In an RJ45 socket, each odd-numbered line needs a spring that presses on the plug's blade and leads to the board. Datum: the socket's face and underside; mm.

- Blade: touches 7.65 back, at 7.1 to 7.65 up; at least 0.98 N on the highest, with the touching strip 0.45 to 0.495 wide.
- Tip: rests against a stop 8.7 up, in a comb slot 0.65 wide from 11.2 to 12.25 back.
- Anchor: a bar 11.9 to 12.9 back, with a groove 0.70 wide, strip centred 5.8 up.
- Board: 13 to 14.6 back, plated hole 0.8, soldered.
- A thin circuit is soldered to its foremost point, 2.7 back.
- Neighbouring lines at 1.02 pitch; bay floor 1.4 up.
- 0.48 A, 2,000 matings, -10 to 60 °C.
- Four per socket: 2,000,000 a year.

The blade presses only 4 mm from the anchor, and a beam that short would be far too stiff for a travel of 0.55. So the strip runs forward from the anchor, turns round a nose and comes back up at 26°. That gives about 16 mm of spring between blade and anchor.

If the tip only touched its stop, without preload, the highest blade would bend the arm by just 0.2 x cos 26° = 0.18, and at about 1.9 N/mm would get 0.34 N, a third of the 0.98 N needed. So the free shape, which the program draws, has its nose 3.5° further open than in the socket. Its arm stands about 0.33 higher at the blade, measured square to the arm, and its tip 0.5 above the stop that will hold it down. The arm's slope leads it under the comb as it goes in from behind. A blade also pushes the arm flatter, which shortens its lever and stiffens the spring, to about 1.96 N/mm under the highest blade and 2.2 under the lowest. That gives (0.18 + 0.33) x 1.96 = 1.0 N on the highest, barely the 0.98 needed, and (0.67 + 0.33) x 2.2 = 2.2 N on the lowest.

Phosphor bronze in spring temper carries both load and current. The strip is 0.4 thick. Stiffness goes with thickness cubed, so a 0.3 strip would have only 42% of the force. It is 0.65 wide along the leg and nose, where bending is greatest, and 0.49 on the arm and in the tail. The lowest blade presses square to the flattened arm, about 5.4 from the front of the nose. At an estimated 2.2 N the nose sees 2.2 x 5.4 / (0.65 x 0.4² / 6) = 685 MPa before its curvature is counted and about 760 with it, over the yield of 700. So each contact must be pressed once to just below the lowest blade's height, to take its set before its free shape is gauged, and the force on the highest blade needs testing after 2,000 matings.

It is stamped, formed and gold plated. Inner bend radii are 1.23 at the free nose and 0.8 elsewhere, twice the thickness or more. A chamfered tail enters the board's hole.

CAD program (CadQuery, mm):

```python
"""Straight contact, drawn in its free shape. Under its stop the nose is 3.5 degrees further closed."""

from math import copysign, cos, radians, sin, tan
import cadquery as cq

COMB_Z = (7.45, 8.7, 11.4)  # tips of its teeth, their roots, its top
STRIP_T, STRIP_W, BEND_R = 0.4, 0.49, 0.8  # IEC 60603-7: 0.45 to 0.495 wide where the plug touches
SPRING_W, TAIL_L, ARM_L = 0.65, 2.15, 7.75  # it is wider between tail and arm
TOUCH_Y, TOUCH_Z, ARM_ANGLE = 7.65, 7.85, 26  # the arm's top at rest, under the blade of a latched plug
NOSE_Y, TIP_Y, TAIL_Y = 2.7, 11.9, 15.1
ROW_Z = (5.8, 4.3)
NOSE_R = (1.2, 1.6)
LEG_ANGLE = (23, 0)
NOSE_PRELOAD = (3.5, 4)  # degrees by which the free nose stands further open than under the stop
STEP_Y, STEP_ANGLE = 11, 45
STRAIGHT, STEPPED = 0, 1


def contact_path(kind):
    """Corners (y, z) of a contact's middle line from tail to tip, and the inner radius of each bend, under its stop."""
    arm, leg, row, tip_z = radians(ARM_ANGLE), radians(LEG_ANGLE[kind]), ROW_Z[kind], COMB_Z[1] - STRIP_T / 2
    corner_y = NOSE_Y + NOSE_R[kind] + STRIP_T - (NOSE_R[kind] + STRIP_T / 2) * cos((arm + leg) / 2) / sin((arm - leg) / 2)
    corner_z = TOUCH_Z - STRIP_T / 2 / cos(arm) + (corner_y - TOUCH_Y) * tan(arm)
    if kind == STEPPED:
        root = [(STEP_Y, row), (STEP_Y - (row - corner_z) / tan(radians(STEP_ANGLE)), corner_z)]
    else:
        root = [(corner_y + (row - corner_z) / tan(leg), row)]
    knee = (corner_y + (tip_z - corner_z) / tan(arm), tip_z)
    return [(TAIL_Y, row), *root, (corner_y, corner_z), knee, (TIP_Y, tip_z)], [*[BEND_R] * len(root), NOSE_R[kind], BEND_R]


def let_go(kind, corners, radii):
    """The same path free of its stop: the nose opens evenly by NOSE_PRELOAD, and the arm swings up with it."""
    arm, leg, opening = radians(ARM_ANGLE), radians(LEG_ANGLE[kind]), radians(NOSE_PRELOAD[kind])
    nose, turn, radius = radii.index(NOSE_R[kind]), radians(180) - arm + leg, NOSE_R[kind] + STRIP_T / 2
    free_radius = radius * turn / (turn - opening)  # the strip keeps its length round the nose
    # the nose's corner slides along the leg, and the arm's other corners turn with the arm
    slide = radius * tan(turn / 2) - free_radius * tan((turn - opening) / 2)
    y, z = corners[nose + 1]
    free_y, free_z = y + slide * cos(leg), z + slide * sin(leg)
    swung = []
    for v, w in corners[nose + 2:]:
        v, w = v - y - slide * cos(arm), w - z - slide * sin(arm)
        swung.append((free_y + v * cos(opening) - w * sin(opening), free_z + v * sin(opening) + w * cos(opening)))
    free_radii = [*radii[:nose], free_radius - STRIP_T / 2, *radii[nose + 1:]]
    return [*corners[:nose + 1], (free_y, free_z), *swung], free_radii


def bent_strip(corners, radii, width):
    """Strip along a middle line that starts towards -y, with the inner radius of each bend."""
    half = STRIP_T / 2
    points = [cq.Vector(y, z) for y, z in corners]
    outline = cq.Workplane("YZ").moveTo(points[0].x, points[0].y - half)
    # up one side of the middle line and back down the other
    for line, bends in ((points, radii), (points[::-1], radii[::-1])):
        ways = [(b - a).normalized() for a, b in zip(line, line[1:])]
        normals = [cq.Vector(-way.y, way.x) for way in ways]
        for i, bend in enumerate(bends):
            before, after = normals[i], normals[i + 1]
            middle = (before + after).normalized()
            radius = copysign(bend + half, before.dot(ways[i + 1]))  # positive where the line turns left
            centre = line[i + 1] + middle * (radius / middle.dot(before))
            start, mid, end = [centre + n * (half - radius) for n in (before, middle, after)]
            outline = outline.lineTo(start.x, start.y).threePointArc((mid.x, mid.y), (end.x, end.y))
        for side in (half, -half):
            end = line[-1] + normals[-1] * side
            outline = outline.lineTo(end.x, end.y)
    return outline.close().extrude(width / 2, both=True)


kind = STRAIGHT

corners, radii = contact_path(kind)

# the wide part ends on the arm, ARM_L from the tip along the middle line
arm = radians(ARM_ANGLE)
knee_y, knee_z = corners[-2]
reach = ARM_L - (TIP_Y - knee_y) + (BEND_R + STRIP_T / 2) * (2 * tan(arm / 2) - arm)
spring_corners = [
    (TAIL_Y - TAIL_L, ROW_Z[kind]),
    *corners[1:-2],
    (knee_y - reach * cos(arm), knee_z - reach * sin(arm)),
]

strip = bent_strip(*let_go(kind, corners, radii), STRIP_W).edges("|Z and >Y").chamfer(0.1)
spring = bent_strip(*let_go(kind, spring_corners, radii[:-1]), SPRING_W)

result = strip.union(spring)
```
